40,000 dummy head lamps a year are needed for a 1:87 railcar, two on each. They don't light up, but should look like bright metal lamps with a bulging glass.

Each sits on the flat, upright front of a plastic hood, in a 1.5 mm hole through a wall about 1.15 mm thick. Behind the wall there are 5 mm of free depth. The hood's cover overhangs 2.9 mm above the hole's centre, so the lamp must stay below that. It may stand out up to 4 mm from the wall. The only load is a child's finger.

A bright lamp that only has to look right can be a plated plastic stud. ABS takes chrome plating well, and at 40,000 a year it is moulded in many cavities at once, parted along its axis.

The head is 4 mm across, so its top stays 0.9 mm under the cover. It has a 1.4 mm straight rim and a 1.4 mm dome, 2.8 mm in all. The deep dome catches light like a lens.

A 1.4 mm peg on the back goes into the 1.5 mm hole, which leaves 0.05 mm all round for the plating and cyanoacrylate. It is 1.6 mm long: it passes right through the wall, so the glue has the full thickness to hold. Its end has a 0.15 mm chamfer to find the hole. The head's flat back sets the depth.

CAD program (FreeCAD, mm):

```python
"""Head lamp."""

import math

import FreeCAD as App
import Part
from FreeCAD import Vector

LAMP_PEG = 1.4

head_d = 4
rim = 1.4
dome = 1.4
peg_d = LAMP_PEG
peg_l = 1.6
chamfer = 0.15

r, top = head_d / 2, rim + dome
dome_r = (r * r + dome * dome) / (2 * dome)
half_angle = math.asin(r / dome_r) / 2
dome_mid = Vector(
    dome_r * math.sin(half_angle),
    0,
    top - dome_r + dome_r * math.cos(half_angle),
)

outline = Part.makePolygon([
    Vector(0, 0, -peg_l),
    Vector(peg_d / 2 - chamfer, 0, -peg_l),
    Vector(peg_d / 2, 0, -peg_l + chamfer),
    Vector(peg_d / 2, 0, 0),
    Vector(r, 0, 0),
    Vector(r, 0, rim),
])
dome_arc = Part.Arc(Vector(r, 0, rim), dome_mid, Vector(0, 0, top)).toShape()
axis_line = Part.LineSegment(Vector(0, 0, top), Vector(0, 0, -peg_l)).toShape()

profile = Part.Face(Part.Wire(outline.Edges + [dome_arc, axis_line]))
stud = profile.revolve(Vector(0, 0, 0), Vector(0, 0, 1), 360)

result = stud
Part.show(result)
```
